A transformer's laminated core must be tied to earth at one point, or it charges up and sparks in the oil. This part links the top yoke to the steel clamp beside it.

Measure from the M12 bolt hole in the clamp's level top flange. The flange runs 18 mm outward from the hole and 27 mm inward. The yoke's top lies 6 mm below the flange's top. At 83 mm inward, two of the yoke's upright 0.3 mm sheets can be parted and rubbed bare over a patch 26 mm wide and 76 mm deep. Part them by no more than 1 mm, since the yoke is squeezed solid afterwards.

As the coils shrink over the years, the clamp may sink by up to 6 mm while the yoke stays put. The current is under 1 A. It all sits in oil at up to 100 °C and can't be reached in service. We need 1,200 a year.

With so little current, contact and flexibility decide this part, not conductor section. It is a strip of copper, 24 x 0.5 mm, laser-cut, bent once and tinned so that both contact faces stay clean.

At 0.5 mm it parts the sheets very little, and the pressure on the yoke grips it without any fastener. The tail goes 70 mm in, which gives about 24 × 70 = 1,680 mm² of contact on each side. The patch is 76 mm deep, which leaves 6 mm under the tail, but the tail can't follow the clamp that far: its 2 mm bend would land on the sheets' edges after 6 − 2 = 4 mm. Nor need it, for the squeezed yoke holds the tail, and about 12 N bends the free span by the full 6 mm.

From the clamp's back to the bend the strip spans 56 mm freely. That thin span flexes if the clamp moves. It also starts 6 mm above the yoke, clear of the other sheets' edges.

A 13.5 mm hole takes the M12 bolt. The strip ends 15 mm beyond it, still on the flange. The bend has a 2 mm inside radius, four times the thickness.

The part in FreeCAD (millimetres):

```python
"""Earth strip. Tucked between the top yoke's sheets, which are rubbed bare there, and bolted to the clamp; origin under its hole."""

import math

import FreeCAD as App
import Part
from FreeCAD import Vector

CLEAR = {5: 5.5, 6: 6.6, 8: 9, 10: 11, 12: 13.5, 16: 17.5}
PACKETS = ((150, 55), (135, 85), (115, 111), (90, 132), (60, 148))  # sheet width, stack over both sides
CORE_PAD_T = 6  # under the bottom yoke only: over the top yoke the same height stays free, for the clamps to follow the coils down
BEAM_HOLE_OUT = 27
LINER_T = 2
BOND_W, BOND_T, BOND_Y, BOND_DEPTH, STRIP_BEND_R = 24, 0.5, -20, 70, 2
CORE_Y = PACKETS[-1][1] / 2
BEAM_Y = CORE_Y + LINER_T
BEAM_HOLE_Y = BEAM_Y + BEAM_HOLE_OUT
BOND_LINE = [(-15, BOND_T / 2), (BEAM_HOLE_Y + BOND_Y, BOND_T / 2), (BEAM_HOLE_Y + BOND_Y, -CORE_PAD_T - BOND_DEPTH)]


def bent_section(middle_line, thickness, radius, x):
    """The edge view of a bent strip, from its middle line and inside radius."""
    (start_y, _), (bend_y, bend_z), (_, end_z) = middle_line
    outer = radius + thickness
    cy = bend_y - radius - thickness / 2
    cz = bend_z - radius - thickness / 2

    def on_bend(r, angle):
        a = math.radians(angle)
        return Vector(x, cy + r * math.cos(a), cz + r * math.sin(a))

    top_start = Vector(x, start_y, bend_z + thickness / 2)
    bottom_start = Vector(x, start_y, bend_z - thickness / 2)
    outer_end = Vector(x, bend_y + thickness / 2, end_z)
    inner_end = Vector(x, bend_y - thickness / 2, end_z)
    edges = [
        Part.LineSegment(top_start, on_bend(outer, 90)).toShape(),
        Part.Arc(on_bend(outer, 90), on_bend(outer, 45), on_bend(outer, 0)).toShape(),
        Part.LineSegment(on_bend(outer, 0), outer_end).toShape(),
        Part.LineSegment(outer_end, inner_end).toShape(),
        Part.LineSegment(inner_end, on_bend(radius, 0)).toShape(),
        Part.Arc(on_bend(radius, 0), on_bend(radius, 45), on_bend(radius, 90)).toShape(),
        Part.LineSegment(on_bend(radius, 90), bottom_start).toShape(),
        Part.LineSegment(bottom_start, top_start).toShape(),
    ]
    return Part.Face(Part.Wire(edges))


strip = bent_section(BOND_LINE, BOND_T, STRIP_BEND_R, -BOND_W / 2).extrude(Vector(BOND_W, 0, 0))
hole = Part.makeCylinder(CLEAR[12] / 2, 3 * BOND_T, Vector(0, 0, -BOND_T))

result = strip.cut(hole)
Part.show(result)
```
